- Hub of a small quadcopter: joins four arms, carries circuit boards, hangs the battery.
- Datum: plate centre, nose toward -x, sizes in mm.
- Arms lie flat on top at 45°, 135°, 225° and 315°, from 35 outward; M3 at 47.5 out, 7.5 each side of the arm's axis.
- Under each arm stands a rib 3.2 thick: M3 at 40 out, and a tab 47.5 to 52 out, 3 high.
- M3 patterns: boards (±15.25, ±15.25); deck posts (±21.5, ±21.5); battery posts (±14, ±28); plug holder (32, ±12), ending at x = 57.
- Camera bracket: M2.5 at (-25.5, ±11.5).
- Leads pass through near (-26, 0) and along y = 27, x from -4 to 8.
- Each motor lifts 7 N at 125 out; crashes happen.
- 300 a year.

The plate must be stiff, tough and an insulator beside live boards. I use FR4, 3.2 mm thick, drilled and routed as a bare board without copper. At the arm screws, 21.9 mm of width is left beside the holes and the tab slot. If the plate alone took the thrust, it would see 7 x 77.5 / (21.9 x 3.2² / 6) = 14.5 MPa, against about 345.

The outline sweeps from arm to arm at R65, and each stub ends 57 mm out, so arm and plate overlap by 22 mm. A tail 30 mm wide runs to x = 57 over the plug holder. The tab slots are 3.5 mm wide, 0.3 over the rib, and longer than the tab because the cutter rounds their ends.

The rib screws are countersunk, since the arms lie over their heads. Those for the battery posts and plug holder are sunk in the same jig. Two windows, 11 x 14 and 18 x 7 mm, pass the leads.

The model, in CadQuery:

```python
"""Centre plate."""

import math
import cadquery as cq

LAMINATE = 3.2  # the frame's glass-epoxy, 1/8 inch board stock
M3_HOLE = 3.4
M25_HOLE = 2.9
M3_SINK = 6.72  # ISO 10642 M3 head
TAB_SLOT = LAMINATE + 0.3
CUTTER_CORNER = 0.55  # inside corners that the small cutter leaves
ARM_ANGLES = (45, 135, 225, 315)
ARM_W = 20
WAIST_R = 65  # the sweep from one arm into the next
ROOT_SCREWS = [(47.5, 7.5), (47.5, -7.5)]
PLATE_REACH = 57
TAIL_X, TAIL_W = 57, 30
FRONT_WINDOW = (-26, 0, 11, 14)  # x, y, length, width
SIDE_WINDOW = (0, 27, 18, 7)
RIB_TABS = ((47.5, 52), (146, 151))
RIB_ROOT_SCREW_U = 40
DECK_POST_AT = (21.5, 21.5)
BATTERY_POST_AT = (14, 28)
STACK_AT = (15.25, 15.25)  # flight stack pattern, 30.5 x 30.5
HOLDER_SCREWS = [(32, 12), (32, -12)]
BRACKET_SCREW_X, BRACKET_SCREW_Y = -25.5, 11.5
BRACKET_SCREWS = [(BRACKET_SCREW_X, BRACKET_SCREW_Y), (BRACKET_SCREW_X, -BRACKET_SCREW_Y)]


def corners(x, y):
    return [(x, y), (-x, y), (-x, -y), (x, -y)]


def turned(u, v, angle):
    c, s = math.cos(math.radians(angle)), math.sin(math.radians(angle))
    return u * c - v * s, u * s + v * c


def on_arms(points):
    return [turned(u, v, angle) for angle in ARM_ANGLES for u, v in points]


waist = (ARM_W / 2 + WAIST_R) * math.sqrt(2)
plate = (
    cq.Workplane("XY")
    .box(2 * PLATE_REACH, 2 * PLATE_REACH, LAMINATE, centered=(True, True, False))
    .rotate((0, 0, 0), (0, 0, 1), 45)
    .polarArray(waist, 0, 360, 4)
    .circle(WAIST_R)
    .cutBlind(LAMINATE)
    .union(cq.Workplane("XY").box(TAIL_X, TAIL_W, LAMINATE, centered=(False, True, False)))
    .edges("|Z")
    .fillet(3)
)

for x, y, length, width in (FRONT_WINDOW, SIDE_WINDOW):
    window = (
        cq.Workplane("XY")
        .box(length, width, LAMINATE, centered=(True, True, False))
        .edges("|Z")
        .fillet(2.5)
        .translate((x, y, 0))
    )
    plate = plate.cut(window)

start, end = RIB_TABS[0]
plate = (
    plate.polarArray((start + end) / 2, ARM_ANGLES[0], 360, 4)
    .slot2D(end - start + 2 * CUTTER_CORNER + TAB_SLOT, TAB_SLOT)
    .cutBlind(LAMINATE)
)

plate = (
    plate.faces(">Z")
    .workplane(origin=(0, 0, LAMINATE))
    .pushPoints(on_arms(ROOT_SCREWS) + corners(*DECK_POST_AT) + corners(*STACK_AT))
    .hole(M3_HOLE)
    .faces(">Z")
    .workplane(origin=(0, 0, LAMINATE))
    .pushPoints(BRACKET_SCREWS)
    .hole(M25_HOLE)
    .faces(">Z")
    .workplane(origin=(0, 0, LAMINATE))
    .pushPoints(on_arms([(RIB_ROOT_SCREW_U, 0)]) + corners(*BATTERY_POST_AT) + HOLDER_SCREWS)
    .cskHole(M3_HOLE, M3_SINK, 90)
)

result = plate
```
